This floor of a small indoor robot ties running gear, body and power units together; 200 are needed a year. From the robot's middle (x forward, y left, mm) it meets four casters at (±205, ±144), up to 330 N each, M6 on 74×44, their outer pairs screwing on into the body above; two wheel boxes, 182 long inside, centred on x 7, from |y| 60 outward, M4 at x 7±102.5, |y| 70, 91, 112, 154; and a welded body, inside ±268.8 by ±178.8, M5 at (135, ±164.8) and (−130, ±164.8). M4 screws hold strap (−78±99, ±15), camera (227, ±20), driver (137±69, ±30), contactor (−130, 112±28), fuse (−200±29, 92), relays (155±29, ±86) and a tray below (−183±55, ±69), whose leads pass behind x −200 within |y| 52; a board stands at (−185±55, −112±30), lidar nuts are reached at (207±27, ±57), and 12×22 plugs pass at (46, ±18).

Nearly all of this piece is hole positions, so it is one flat sheet, laser cut in a single pass and powder coated. 3 mm S235 takes self-clinching nuts, which give threads without welding: 8.7 mm holes for the M6 nuts of the casters' inner screws, 5.4 mm for M4. The casters' outer screws pass 8.5 mm holes on their way to the body.

The outline is 510 × 355 mm, 1.3 mm clear of each side wall. Two tongues, 24 mm wide, run on to 0.8 mm from the front wall, so that a knock there lands on the plate. A welded body is never exact, so its M5 screws get 8 mm holes, 1.5 mm of play all round.

The wheel openings are 182 mm long and leave a bridge 120 mm wide between them. The plugs measure 25.1 mm across their corners and pass 26 mm holes. Four 13 mm holes let a socket reach the lidar's nuts, and a notch at the rear passes the tray's leads.

The model, in CadQuery:

```python
"""Base plate."""

import math
import cadquery as cq

LENGTH = 540
WIDTH = 360
END, SIDE = LENGTH / 2, WIDTH / 2
SKIN = 1.2
FRAME = 2
PLATE = 3
INNER_END = END - SKIN
INNER_SIDE = SIDE - SKIN
PLATE_Z = 110
PLATE_REAR, PLATE_FRONT, PLATE_SIDE = -257, 253, 177.5
BACKSTOP_Y, BACKSTOP_WIDTH = 55, 24  # tongues that take a knock on the front wall
SEAM = 0.8
UPRIGHT_FRONT = 135
UPRIGHT_REAR = -130
FOOT_HOLE = 14
SHELL_SCREWS = [(x, s * (INNER_SIDE - FOOT_HOLE)) for x in (UPRIGHT_FRONT, UPRIGHT_REAR) for s in (1, -1)]
CLEAR = {3: 3.4, 4: 4.5, 5: 5.5, 6: 6.6}
CLINCH = {4: (5.4, 7.9, 2), 5: (6.4, 8.7, 2), 6: (8.7, 11, 4)}  # shank, body, height
FLOAT_HOLE = 8
STANDOFF_D = 4.2
CASTER_X = 205
CASTER_Y = 144
CASTER_BOLT_X = 37
CASTER_BOLT_Y = 22
CASTER_HOLE = 8.5
CASTER_SPOTS = [(a * CASTER_X, b * CASTER_Y) for a in (1, -1) for b in (1, -1)]
CASTER_SCREWS, SILL_SCREWS = ([(x + a * CASTER_BOLT_X, math.copysign(CASTER_Y + b * CASTER_BOLT_Y, y)) for x, y in CASTER_SPOTS for a in (1, -1)] for b in (-1, 1))
AXLE_X = 7
GUARD_HALF = 93
GUARD_IN = 60
GUARD_BOLTS, HOUSING_BOLTS = ([(s * 102.5, y) for s in (1, -1) for y in ys] for ys in ((70, 112, 154), (91,)))
BOX_SCREWS = [(x, s * 69) for x in (-238, -128) for s in (1, -1)]
PLATE_NOTCH = (-200, 52)  # way down into the rear box
LIDAR_X = 207
LIDAR_STUDS = [(LIDAR_X + a * 27, b * 57) for a in (1, -1) for b in (1, -1)]
ACCESS_D = 13
CAMERA_FEET = [(227, s * 20) for s in (1, -1)]
BATTERY_X = -78
STRAP_SCREWS = [(BATTERY_X + a * 99, b * 15) for a in (1, -1) for b in (1, -1)]
DRIVER_AT, CONTACTOR_AT, FUSE_AT, POWER_AT = (137, 0), (-130, 112), (-200, 92), (-185, -112)
DRIVER_EARS = [(a * 69, b * 30) for a in (1, -1) for b in (1, -1)]
CONTACTOR_EARS, FUSE_EARS = [(0, s * 28) for s in (1, -1)], [(s * 29, 0) for s in (1, -1)]
RELAYS_AT = [(155, s * 86) for s in (1, -1)]
RELAY_EARS = [(s * 29, 0) for s in (1, -1)]
GROMMETS, GROMMET_D = [(46, s * 18) for s in (1, -1)], 26  # the motor lead's plug, 12 x 22, passes the bare hole
POWER_HOLES = [(a * 55, b * 30) for a in (1, -1) for b in (1, -1)]


def level(z):
    """The plane at height z; its sketches are (x, y), and it faces up."""
    return cq.Workplane("XY", origin=(0, 0, z))


def about(centre, spots):
    return [(centre[0] + u, centre[1] + v) for u, v in spots]


def blocks(spots, length, width):
    """Rectangles centred at spots, as thick as the plate."""
    return level(PLATE_Z).pushPoints(spots).rect(length, width).extrude(PLATE)


UNIT_EARS = about(DRIVER_AT, DRIVER_EARS) + about(CONTACTOR_AT, CONTACTOR_EARS) + about(FUSE_AT, FUSE_EARS) + [ear for at in RELAYS_AT for ear in about(at, RELAY_EARS)]
PLATE_NUTS = STRAP_SCREWS + CAMERA_FEET + UNIT_EARS

plate = (
    blocks([((PLATE_FRONT + PLATE_REAR) / 2, 0)], PLATE_FRONT - PLATE_REAR, 2 * PLATE_SIDE)
    .union(blocks([(PLATE_FRONT, BACKSTOP_Y), (PLATE_FRONT, -BACKSTOP_Y)], 2 * (INNER_END - SEAM - PLATE_FRONT), BACKSTOP_WIDTH))
    .cut(blocks([(AXLE_X, PLATE_SIDE), (AXLE_X, -PLATE_SIDE)], 2 * (GUARD_HALF - FRAME), 2 * (PLATE_SIDE - GUARD_IN)))
    .cut(blocks([(PLATE_REAR, 0)], 2 * (PLATE_NOTCH[0] - PLATE_REAR), 2 * PLATE_NOTCH[1]))
    .edges("|Z")
    .fillet(2)
)

plate = (
    plate.copyWorkplane(level(PLATE_Z + PLATE))
    .pushPoints(CASTER_SCREWS).hole(CLINCH[6][0])
    .pushPoints(SILL_SCREWS).hole(CASTER_HOLE)
    .pushPoints([(AXLE_X + x, s * y) for x, y in GUARD_BOLTS + HOUSING_BOLTS for s in (1, -1)]).hole(CLEAR[4])
    .pushPoints(SHELL_SCREWS).hole(FLOAT_HOLE)
    .pushPoints(GROMMETS).hole(GROMMET_D)
    .pushPoints(about(POWER_AT, POWER_HOLES)).hole(STANDOFF_D)
    .pushPoints(PLATE_NUTS + BOX_SCREWS).hole(CLINCH[4][0])
    .pushPoints(LIDAR_STUDS).hole(ACCESS_D)
)

result = plate
```
